Two ball carriages run along this rail in a bench dispensing machine. Heights are from its foot, widths from its mid-plane.

- Envelope set by the machine: 250 long, 12 wide, 8 high, lying against a shoulder 2.5 high.
- Held by ten M3 cap screws on the centreline, 25 apart and 12.5 from the ends. They need 3.5 holes under 6 x 4.5 counterbores.
- On each side runs a row of 2.381 mm balls, centred 6.2 out and 5.7 up. They press at 45 degrees, from above or below, with up to 303 N each.
- A 0.5 mm wire travels with each row, centred 4.6 out and 5.7 up. It must touch nothing.
- Rubber lips wipe the top, sides and ball tracks.
- Carriages come on and off at both ends.
- Dry indoor air, light oil.
- 50,000 a year.

Ball contact under 303 N calls for a hard, smooth track, so I choose 100Cr6, induction hardened to 58 to 62 HRC and ground. One section runs the full length, so it can be drawn close to shape, sawn and drilled before hardening.

Each track is a pointed arch of two 1.25 mm arcs, slightly larger than the ball's 1.19 mm radius. The ball then touches at 45 degrees above or below its centre, and not at the bottom.

That leaves the bottom free for the wire. A channel 0.9 mm wide, with its floor 4.15 mm from the mid-plane, clears the wire by 0.2 mm all round. Between that floor and the screw counterbore 1.15 mm of steel remains, so a much deeper channel would break into the hole.

The long edges have 0.4 mm chamfers, which spare the rubber lips a sharp corner. The counterbores have 0.2 mm chamfers.

Each end has a 0.3 mm chamfer round the whole section, ball tracks included. Off the rail, the lips close to 0.12 mm inside its outline, and the balls can sink 0.16 mm inward onto their wire. Sharp edges would cut the lips and catch the balls whenever a carriage is slid on. The chamfer reaches deeper than both, so they meet a slope.

The model, in build123d:

```python
"""Rail."""

from build123d import *

RAIL_L, RAIL_W, RAIL_H = 250, 12, 8
BOLT_COUNT, BOLT_PITCH, BOLT_D = 10, 25, 3.5
CBORE_D, CBORE_DEPTH = 6, 4.5
EDGE, MOUTH, END = 0.4, 0.2, 0.3  # chamfers of long edges, of holes and of the rail's ends
BALL_D = 2.381  # 3/32 inch
BALL_Y, BALL_Z = 6.2, 5.7
ARC_R, CONTACT_ANGLE = 0.525 * BALL_D, 45  # gothic arch
CHANNEL_W, CHANNEL_Y = 0.9, 4.15  # ground with the raceways; clears the retainer wire


def both_sides(y, z):
    return [(y, z), (-y, z)]


def arch(stock=0):
    """Four arcs round a ball row: two belong to the rail, two to the block."""
    with BuildSketch() as arcs:
        Circle(BALL_D)
        for centre in PolarLocations(ARC_R - BALL_D / 2, 4, CONTACT_ANGLE).locations:
            with Locations(centre):
                Circle(ARC_R - stock, mode=Mode.INTERSECT)
    return arcs.sketch


def rail_section(stock=0, channels=True):
    raceway = arch(stock)
    with BuildSketch() as section:
        with Locations((0, RAIL_H / 2)):
            Rectangle(RAIL_W + 2 * stock, RAIL_H + 2 * stock)
        chamfer(section.vertices(), EDGE + 2 * stock)
        with Locations(both_sides(BALL_Y, BALL_Z)):
            add(raceway, mode=Mode.SUBTRACT)
            if channels:
                Rectangle(2 * (BALL_Y - CHANNEL_Y), CHANNEL_W, mode=Mode.SUBTRACT)
    return section.sketch


section = rail_section()
with BuildPart() as rail:
    with BuildSketch(Plane.YZ):
        add(section)
    extrude(amount=RAIL_L / 2, both=True)
    with Locations((0, 0, RAIL_H)), GridLocations(BOLT_PITCH, 0, BOLT_COUNT, 1):
        CounterBoreHole(BOLT_D / 2, CBORE_D / 2, CBORE_DEPTH)
    chamfer(rail.edges().filter_by(GeomType.CIRCLE).group_by(Axis.Z)[-1], MOUTH)
    # Both ends lead the lips and balls on
    for end in (0, -1):
        chamfer(rail.edges().group_by(Axis.X)[end], END)

result = rail.part
```
